The palm of a prosthetic hand needs a soft cover that keeps crumbs out of its gears. Two are needed a year. Datum: x from the elbow axis along the wrist's axis, y toward the back of the hand, z toward the thumb.

- The hard palm is round, 50.4 mm across, from x 243 to 262. It flattens to 31 x 67 mm at x 311. The cover goes on over the wide end with the thumb in place, folded along the index side: together about 210 mm round.
- Four finger skins, bores 14.3 x 31.2 mm, from y −14.6 to 16.6, are joined to it 4.5 mm ahead of the knuckles, at x 329, 327, 318 and 309 and z 28, 11, −6 and −23.
- A separate thumb skin fills the thumb's bay: x 262 to 301, y below 5.5, z above 3.5.
- Two release buttons stand 27 mm from the axis at x 247.5, at z + and −. They must be pressed through the cover by 2 mm.
- A 2 mm foam strip, 43 mm long, lies on the index side from x 293 and must be replaceable.

The wrist opening has to pass over the palm and the folded thumb, about 210 mm round against 157 mm, so the cover must stretch by at least 34 % and recover. Soft silicone does that. It is pressed round a core, which leaves by the open wrist.

The wall is 1.15 mm. The inside is moulded 0.15 mm under the hard palm on every face, so it lies without folds. This stretches the wrist by only 0.6 %, which grips with less than 1 N. What keeps the cover on without glue is its shape: the narrow wrist can't come off over the wide palm unless it is stretched. A raised rib, 2 mm wide, runs round the wrist.

Over each button the skin bulges into a hollow blister, 9.8 mm across. Stretched flat, it would lean on the buttons; here it rests just clear and gives when squeezed.

The front edge steps back with the knuckles. Each finger has an opening that matches its skin's bore, so the two are bonded edge to edge. The thumb's bay is left open for its own skin.

On the index side a recess with a 0.6 mm overhanging lip holds the foam strip, which is tucked in and can be pulled out again.

CAD program (build123d, mm):

```python
"""Palm skin."""

import functools
import math
from build123d import *

X, Y, Z = Vector(1, 0, 0), Vector(0, 1, 0), Vector(0, 0, 1)
FINGER_BENT = 15
LATCH_ARM = (244.4, 246.4)
BUTTON_R = (20, 27)
BUTTON_END = 250.6
HAND_X = 242.5
CUP_D = 50.4
PALM_X = 261.5
STRETCH = 0.15  # the skins are moulded so much under what they cover
FINGER_ROOT = [(4.5, 7.15, -9.6, 21.6, 2.5, 2.5, 0), (6, 7.15, -9.2, 21.5, 2.6, 2.6, 0), (11.5, 7, -0.5, 20.2, 4.8, 3.6, FINGER_BENT)]
KNUCKLES, KNUCKLE_Y, FINGER_PITCH, INDEX_Z = (329, 327, 318, 309), -5, 17, 28
FINGER_Z = [INDEX_Z - k * FINGER_PITCH for k in range(4)]
PALM = [(HAND_X, -26.2, 26.2, -26.2, 26.2, 26), (262, -26.2, 26.2, -26.2, 26.2, 26), (286, -16.8, 20.4, -31, 31.6, 8), (311, -15.4, 17.8, -31.8, 36.8, 5), (345, -15.4, 17.8, -31.8, 36.8, 5)]
SKIN_T = 1
SKIN_REACH = FINGER_ROOT[0][0]
BOOT_END, BLISTER_D = 301, 9.8  # the thumb's boot ends here; a blister lies over each latch button
STRIP_X, STRIP_Y, STRIP_Z, STRIP_RISE, STRIP_T = (293, 336), (-8, -3.5, 10.5), 35.5, 3.5, 2
THUMB_AXIS_Z = 14.5
THUMB_ROOM = 12


def on(point, way, across=None):
    """A place whose z axis runs along way."""
    return Plane(point, x_dir=across, z_dir=way).location


def outline(*corners):
    """A face through corners (u, v), or (u, v, radius) where a corner is rounded."""
    points, edges, ends = [Vector(c[0], c[1]) for c in corners], [], []
    for k, corner in enumerate(corners):
        here, radius = points[k], corner[2] if len(corner) > 2 else 0
        back, ahead = (points[k - 1] - here).normalized(), (points[(k + 1) % len(points)] - here).normalized()
        half = math.acos(max(-1, min(1, back.dot(ahead)))) / 2
        ends.append([here + way * radius / math.tan(half) for way in (back, ahead)])
        if radius:
            edges.append(Edge.make_three_point_arc(ends[-1][0], here + (back + ahead).normalized() * (radius / math.sin(half) - radius), ends[-1][1]))
    edges += [Edge.make_line(a[1], b[0]) for a, b in zip(ends, ends[1:] + ends[:1]) if (a[1] - b[0]).length > 1e-6]
    return Face(Wire(edges))


def slab(face, low, high, axis="y"):
    """A face drawn in (x, z), (y, z) or (x, y), carried from low to high along the third axis."""
    plane, way = {"x": (Plane.YZ.offset(low), X), "y": (Plane.XZ.offset(-low), Y), "z": (Plane.XY.offset(low), Z)}[axis]
    return Solid.extrude(plane * face, way * (high - low))


def block(xs, ys, zs):
    return Solid.make_box(abs(xs[1] - xs[0]), abs(ys[1] - ys[0]), abs(zs[1] - zs[0]), Plane((min(xs), min(ys), min(zs))))


def rod(at, way, diameter, length):
    return Solid.make_cylinder(diameter / 2, length, Plane(at, z_dir=way))


def trends(rows, steps):
    """How fast each size changes at each row, so that curves through the rows never overshoot them."""
    rates = [[(v - u) / h for u, v in zip(a, b)] for a, b, h in zip(rows, rows[1:], steps)]
    return [rates[0], *([2 * p * q / (p + q) if p * q > 0 else 0 for p, q in zip(a, b)] for a, b in zip(rates, rates[1:])), rates[-1]]


def inset(row, wall):
    return (row[0], row[1] + wall, row[2] - wall, row[3] + wall, row[4] - wall)


def rim(x, y0, y1, z0, z1, r, low, turn):
    """A rounded rectangle across x, turned about y, as the control points of its four corners; low is the lower corners' radius."""
    corners = [((y1, z1 - r), (y1, z1), (y1 - r, z1)), ((y0 + r, z1), (y0, z1), (y0, z1 - r)), ((y0, z0 + low), (y0, z0), (y0 + low, z0)), ((y1 - low, z0), (y1, z0), (y1, z0 + low))]
    return [[Vector(x, *p).rotate(Axis.Y, turn) for p in corner] for corner in corners]


def rim_face(x, y0, y1, z0, z1, r, low, turn):
    return (Plane.YZ.offset(x) * outline((y0, z0, low), (y1, z0, low), (y1, z1, r), (y0, z1, r))).rotate(Axis.Y, turn)


def flowing(rows):
    """A body through rounded rectangles, on curves that never overshoot them."""
    steps = [b[0] - a[0] for a, b in zip(rows, rows[1:])]
    slopes, faces = trends(rows, steps), [rim_face(*rows[0]), rim_face(*rows[-1])]
    for a, b, p, q, h in zip(rows, rows[1:], slopes, slopes[1:], steps):
        net = [rim(*r) for r in (a, [v + s * h / 3 for v, s in zip(a, p)], [v - s * h / 3 for v, s in zip(b, q)], b)]
        for k in range(4):
            faces.append(Face.make_bezier_surface([r[k] for r in net], [[1, math.sqrt(0.5), 1]] * 4))
            faces.append(Face.make_bezier_surface([[r[k - 1][2], r[k][0]] for r in net]))
    return Solid(Shell(faces)).fix()


@functools.cache
def palm_body(wall=0.0):
    """The gloved palm, round at the wrist and flat at the knuckles, or what lies inside it."""
    return flowing([(r[0] - wall * (k == 0), *inset(r, wall)[1:], r[5] - wall, r[5] - wall, 0) for k, r in enumerate(PALM)])


def across(face):
    return slab(face, -50, 50)


def widened(row, by=0.0):
    x, half, z0, z1, r, low, turn = row
    return x, -half - by, half + by, z0 - by, z1 + by, r + by, low + by, turn


def hollowed(outside, core):
    with BuildPart() as piece:
        add(outside)
        add(core, mode=Mode.SUBTRACT)
    return piece.part


KNUCKLE_PLACES = [on((x, KNUCKLE_Y, z), Y, X) for x, z in zip(KNUCKLES, FINGER_Z)]


def knuckle_steps(reach, low, high, aside=0.0):
    """The stepped line across the four knuckles, from the little finger's side to the thumb's: (x, z); aside moves the steps toward the thumb."""
    edges = [low, *[z + FINGER_PITCH / 2 + aside for z in FINGER_Z[:0:-1]], high]
    return [(x + reach, z) for k, x in enumerate(KNUCKLES[::-1]) for z in edges[k:k + 2]]


def thumb_bay(end):
    """The room in which the thumb swings from the palm's plane to stand opposite the fingers."""
    side = KNUCKLE_Y + THUMB_ROOM - 1.5
    return slab(outline((-40, THUMB_AXIS_Z - THUMB_ROOM + 1), (side, THUMB_AXIS_Z - THUMB_ROOM + 1, 8), (side, 50), (-40, 50)), PALM_X + 0.05, end, "x")


def behind_knuckles(reach, aside=0.0):
    return across(outline((200, -50), *knuckle_steps(reach, -50, 50, aside), (200, 50)))


STRIP_PLACE = Pos(STRIP_X[0], 0, STRIP_Z) * Rot(0, -STRIP_RISE, 0)


def strip_outline(grow=0.0):
    length, step, side = STRIP_X[1] - STRIP_X[0] + grow, BOOT_END + 1.4 - STRIP_X[0] - grow, KNUCKLE_Y + THUMB_ROOM - 0.5 - grow
    nearest, near, far = STRIP_Y[0] - grow, STRIP_Y[1] - grow, STRIP_Y[2] + grow
    return outline((-grow, side, 1.5 + grow), (step, side, 1.5 - grow), (step, nearest, 2 + grow), (15, nearest, 3 + grow), (19, near, 3 - grow), (length, near, 3 + grow), (length, far, 3 + grow), (-grow, far, 1.5 + grow))


def blister(diameter, reach):
    """The skin's bulge over the two latch buttons, or its hollow."""
    bulge = rod(((LATCH_ARM[0] + BUTTON_END) / 2, 0, -reach), Z, diameter, 2 * reach)
    return bulge.fillet(0.8, bulge.edges().filter_by(GeomType.CIRCLE))


def palm_skin_forms():
    with BuildPart(mode=Mode.PRIVATE) as outside:
        add(palm_body())
        add(behind_knuckles(SKIN_REACH, -0.4), mode=Mode.INTERSECT)
        add(STRIP_PLACE * slab(strip_outline(0.8), -4, STRIP_T + 0.6, "z"))  # a lip holds the grip strip
        add([STRIP_PLACE * slab(strip_outline(), 0, STRIP_T, "z"), STRIP_PLACE * slab(strip_outline(-0.6), 0, 2 * STRIP_T, "z")], mode=Mode.SUBTRACT)
        add(block((KNUCKLES[0] + SKIN_REACH, 350), (-50, 50), (0, INDEX_Z + FINGER_PITCH / 2)), mode=Mode.SUBTRACT)
        add(rod((PALM_X - 2.5, 0, 0), X, CUP_D + 4.4, 2))  # the rib round the wrist
        add(blister(BLISTER_D, BUTTON_R[1] + SKIN_T))
        add(thumb_bay(BOOT_END), mode=Mode.SUBTRACT)
    with BuildPart(mode=Mode.PRIVATE) as core:
        add(palm_body(SKIN_T + STRETCH))
        add(behind_knuckles(SKIN_REACH - SKIN_T, 0.4), mode=Mode.INTERSECT)
        add(blister(BLISTER_D - 1.6, BUTTON_R[1] + 0.1))
        for place in KNUCKLE_PLACES:  # each finger's skin is bonded round one of these openings
            add(place * Solid.extrude(rim_face(*widened(FINGER_ROOT[0])), -X * 2 * SKIN_T))
    return outside.part, core.part


result = hollowed(*palm_skin_forms())
```
